This post carries a powder hopper on top of a press, lets it move 20 mm in height, and can be turned to aim its spout. Heights count from the ceiling sheet's upper face. The beam 3 mm below has an M24 thread 45 mm deep, and the top cover at 152 mm has a 44 mm hole. Inside the post slides a round nut, 26 mm across and 50 mm long, whose underside is at 182 mm when lowest. An arm 13.8 mm thick and 36 mm high leaves it sideways from its lower end. Opposite, an M8 knob at 225 mm clamps the nut. A cap with a 26 mm spigot, 8 mm long, closes the top, held by a 4 mm pin 4 mm below the rim and 6 mm off the axis. The hopper hangs 192.5 mm out with 200 N. Make 80 a year.

Guide, stop and support fit in one turned bar of stainless 304, 42 mm across, which passes the cover's hole with 1 mm all round.

From the top, a 26 mm bore goes 78 mm deep: 50 mm of nut, 20 mm of travel and 8 mm of cap. Its floor is the lower stop. A 14 mm slot through one wall guides the arm and takes the hopper's side loads. The M8 hole is in the wall opposite.

Below, an M24 stud reaches 37 mm into the beam. The full diameter begins only 21 mm above the ceiling, which leaves room for a 12 mm lock nut with 9 mm to spare. So the post can stop at any angle and be locked there.

The weakest section is the thread's 19.5 mm run-out groove. There 200 N × 192.5 mm = 38.5 N m gives 53 MPa.

CAD program (build123d, mm):

```python
"""Hopper post."""

from build123d import *

ADD = Mode.ADD
CUT = Mode.SUBTRACT
UP = (0, 0, 1)
BACK = (0, 1, 0)
LEFT = (-1, 0, 0)
RIGHT = (1, 0, 0)
HERE = [Location()]


def facing(point, way, across=None):
    """A place whose z points that way."""
    return Plane(origin=point, x_dir=across, z_dir=way).location


PLATE = 3.04
CEILING_Z = 1438
ATTIC_Z = CEILING_Z + PLATE
STUD_L = 40
STUD_RELIEF = 6
HOPPER_POST_D = 42
HOPPER_POST_TOP = 1701
POST_SHOULDER = 21  # the post is turned to aim its hopper, and locked by a nut under this shoulder
HOPPER_DOWN = 14
FORK_Z = 1637
SLIDER_D = 26
CLAMP_Z = 1666
SLIDER_FLAT = 11
POST_SLOT = 14
POST_PIN = facing((-6, 0, -4), BACK)
POST_PIN_D = 4


def outline(plane, points):
    """A closed sketch through points (u, v), or (u, v, radius) where the corner is rounded."""
    with BuildSketch(plane) as sketch:
        with BuildLine():
            Polyline(*[p[:2] for p in points], close=True)
        make_face()
        for u, v, r in (p for p in points if len(p) == 3):
            fillet(sketch.vertices().sort_by_distance((u, v, 0))[0], r)
    return sketch.sketch


def boss(d, z0, z1, at=HERE, mode=ADD):
    """A cylinder from z0 to z1 at each point or place."""
    with Locations(*at), Locations((0, 0, (z0 + z1) / 2)):
        Cylinder(d / 2, abs(z1 - z0), mode=mode)


def bore(d, z0, z1, at=HERE):
    boss(d, z0, z1, at, CUT)


def turned(profile, mode=ADD):
    """A profile (r, z) revolved about z."""
    revolve(outline(Plane.XZ, profile), Axis.Z, mode=mode)


def stepped(start, *steps, hole=0, edge=0.5):
    """A shaft or sleeve along z from start, through steps (diameter, end), with chamfered ends."""
    profile, z = [], start
    for d, end in steps:
        profile, z = profile + [(d / 2, z), (d / 2, end)], end
    r0, r1, h = profile[0][0], profile[-1][0], hole / 2
    inside = [(h + edge, z), (h, z - edge), (h, start + edge), (h + edge, start)] if hole else [(0, z), (0, start)]
    turned([(r0 - edge, start), (r0, start + edge), *profile[1:-1], (r1, z - edge), (r1 - edge, z), *inside])


def relief(d, pitch, end):
    """The step of a thread's run-out groove, DIN 76."""
    return d - 1.5 * pitch, end


top, floor = HOPPER_POST_TOP - ATTIC_Z, FORK_Z - HOPPER_DOWN - ATTIC_Z
with BuildPart() as p:
    stepped(-STUD_L, (24, POST_SHOULDER - STUD_RELIEF), relief(24, 3, POST_SHOULDER), (HOPPER_POST_D, top))
    bore(SLIDER_D, floor, top)
    with BuildSketch(Plane((SLIDER_FLAT - 1, 0, top), UP, RIGHT)):
        SlotCenterToCenter(2 * (top - floor), POST_SLOT)
    extrude(amount=HOPPER_POST_D, mode=CUT)
    bore(8, 0, 30, [facing((0, 0, CLAMP_Z - ATTIC_Z), LEFT)])
    bore(POST_PIN_D, -30, 30, [Pos(0, 0, top) * POST_PIN])

result = p.part
```
